First reduction gear of a small servo, running between a motor pinion and a larger wheel, both acetal. Heights are in mm above the deck.
- Axle: fixed steel pin, 0.6 in diameter.
- Motor pinion: 8 teeth, module 0.15, shift 0.55, tips 1.62, 2.95 away, teeth at 1.0 to 2.15. Below 1.0 it has a 2.0 hub. Reduction 31:8.
- Driven wheel: 46 teeth, module 0.15, shift −0.23, tips 7.12, 4.15 away on the opposite side, at 0.13 to 0.93. Reduction 46:9. Above it, on the same axis, stands a 3.06 pinion, and over that, from 2.18 up, a 7.24 wheel that reaches across this gear.
- Pressure angle is 20 degrees.
- End stops: the deck at 0, and a half ring on the cover at 2.01, 1.2 inside and 2.4 outside.
- About 9,500 rpm both ways; 1.4 N mm at stall; greased.
- Yearly need: 300,000.

At 9,500 rpm, wear decides the material. Both neighbours are acetal, so this gear is moulded in PA6, because unlike plastics wear less on each other. Damp nylon is weaker, so the pinion's 1.4 / 0.68 = 2.1 N at stall needs a test.

The heights decide which way up it runs. The motor's teeth are high and the driven wheel is low, so the 31-tooth wheel is at the top, from 1.28 to 1.98 mm, and the 9-tooth pinion points down. At 4.86 mm over its tips, the wheel passes the neighbouring 3.06 mm pinion with 0.19 mm to spare.

Total height is 1.95 mm, which leaves 0.06 of end float. A plain hub, 0.07 high, takes the thrust on the deck in place of the tooth ends. The bore is 0.62 mm for the 0.6 pin, and leaves 0.25 mm under the pinion's roots.

The gate sits in a well 0.3 mm deep in the wheel's flat face, so its stub cannot rub on anything above.

The part in FreeCAD (millimetres):

```python
"""Gear 1, drawn upside down: z = 0 is the wheel's flat face, 1.98 above the deck, and +z points down to the deck."""

import math

import FreeCAD as App
import Part
from FreeCAD import Vector

LEAD_IN = 0.15


class Mesh:
    def __init__(self, module, pinion, wheel, centres, shift, pinion_d, wheel_d):
        self.module = module
        self.pinion = pinion
        self.wheel = wheel
        self.centres = centres
        self.shift = shift
        self.pinion_d = pinion_d
        self.wheel_d = wheel_d


MESH_1 = Mesh(0.15, 8, 31, 2.95, 0.55, 1.62, 4.86)  # motor to gear 1
MESH_2 = Mesh(0.15, 9, 46, 4.15, 0.4, 1.75, 7.12)  # gear 1 to gear 2
PRESSURE = math.radians(20)
BACKLASH = 0.02  # of each mesh
TIP_ROOM, ROOT_BLEND = 0.2, 0.3  # in modules
BORE_PLAY = 0.02
RUNNING_GAP = 0.2
BORE_LEAD_IN = 0.05
END_PLAY = 0.03  # at each thrust face
PAD_H = 0.1
HUB_H = 0.07
GEAR_1_WHEEL = 0.7
GEAR_2_WHEEL = 0.8
GEAR_3_WHEEL = 0.85
GEAR_2_Z = PAD_H + END_PLAY
GEAR_3_Z = GEAR_2_Z + GEAR_2_WHEEL + RUNNING_GAP
GEAR_4_Z = GEAR_3_Z + GEAR_3_WHEEL + RUNNING_GAP
GEAR_1_Z = GEAR_4_Z - RUNNING_GAP  # its flat face: gear 1 lies pinion down
GEAR_1_H = GEAR_1_Z - END_PLAY
GATE_WELL_D, GATE_WELL_DEPTH = 0.9, 0.3  # keeps the gate's stub under the wheel's face
PIN_A_D = 0.6


def polar(r, degrees):
    return Vector(r * math.cos(math.radians(degrees)), r * math.sin(math.radians(degrees)), 0)


def involute(angle):
    return math.tan(angle) - angle


def tangent_arc(start, end, tangent):
    """Arc from start to end that leaves start along the unit vector tangent."""
    chord = end - start
    halfway = tangent + chord * (1 / chord.Length)
    middle = start + halfway * (chord.Length / halfway.Length ** 2)
    return Part.Arc(start, middle, end).toShape()


def toothed(module, teeth, shift, tip_d, root_d):
    """Outline of an involute spur gear with blended roots and a tooth on +x."""
    base_r, tip_r, root_r = module * teeth / 2 * math.cos(PRESSURE), tip_d / 2, root_d / 2
    blend = ROOT_BLEND * module
    foot_r = max(base_r, root_r + blend)
    waist_r = (2 * foot_r + tip_r) / 3

    def half(r):
        thick = (math.pi / 2 + 2 * shift * math.tan(PRESSURE) - BACKLASH / 2 / module) / teeth
        return math.degrees(thick + involute(PRESSURE) - involute(math.acos(min(base_r / r, 1))))

    step = 360 / teeth
    toe = min(half(foot_r) + math.degrees(blend / root_r), 0.47 * step)
    edges = []
    for at in (k * step for k in range(teeth)):
        for side in (-1, 1):
            flank = [polar(r, at + side * half(r)) for r in (foot_r, waist_r, tip_r)]
            edges.append(Part.Arc(*flank).toShape())
            edges.append(tangent_arc(flank[0], polar(root_r, at + side * toe), polar(-1, at + side * half(foot_r))))
        edges.append(Part.LineSegment(polar(tip_r, at - half(tip_r)), polar(tip_r, at + half(tip_r))).toShape())
        edges.append(Part.LineSegment(polar(root_r, at + toe), polar(root_r, at + step - toe)).toShape())
    return Part.Face(Part.Wire(Part.sortEdges(edges)[0]))


def root_under(mesh, tip_d):
    """Root diameter of the gear that meshes with these tips."""
    return 2 * mesh.centres - tip_d - 2 * TIP_ROOM * mesh.module


def pinion_outline(mesh):
    return toothed(mesh.module, mesh.pinion, mesh.shift, mesh.pinion_d, root_under(mesh, mesh.wheel_d))


def wheel_outline(mesh):
    """The wheel takes the rest of the shift that the centre distance asks."""
    teeth = mesh.pinion + mesh.wheel
    working = math.acos(mesh.module * teeth / 2 * math.cos(PRESSURE) / mesh.centres)
    shifts = teeth * (involute(working) - involute(PRESSURE)) / (2 * math.tan(PRESSURE))
    return toothed(mesh.module, mesh.wheel, shifts - mesh.shift, mesh.wheel_d, root_under(mesh, mesh.pinion_d))


def gate_radius(mesh):
    """Where a wheel is gated: in its web, two thirds of the way to the roots."""
    return root_under(mesh, mesh.pinion_d) / 3


def eased_bore(d, depth, lead_in=LEAD_IN):
    """Cutter for a bore with a lead-in, from its mouth at z = 0 up to its floor."""
    bore = Part.makeCylinder(d / 2, depth)
    return bore.fuse(Part.makeCone(d / 2 + lead_in, d / 2, lead_in))


driven = MESH_1
driving = MESH_2
wheel_t = GEAR_1_WHEEL
height = GEAR_1_H
axle_d = PIN_A_D

gear = wheel_outline(driven).extrude(Vector(0, 0, wheel_t))
gear = gear.fuse(pinion_outline(driving).extrude(Vector(0, 0, height - HUB_H))).removeSplitter()
gear = gear.fuse(Part.makeCylinder(root_under(driving, driving.wheel_d) / 2 - BORE_PLAY, height)).removeSplitter()

gear = gear.cut(eased_bore(axle_d + BORE_PLAY, height, BORE_LEAD_IN))
far_bore = eased_bore(axle_d + BORE_PLAY, wheel_t, BORE_LEAD_IN)
far_bore.Placement = App.Placement(Vector(0, 0, height), App.Rotation(Vector(1, 0, 0), 180))
gear = gear.cut(far_bore)

gate_well = Part.makeCone(
    GATE_WELL_D / 2, (GATE_WELL_D - GATE_WELL_DEPTH) / 2, GATE_WELL_DEPTH, Vector(gate_radius(driven), 0, 0)
)
gear = gear.cut(gate_well)

result = gear.removeSplitter()
Part.show(result)
```
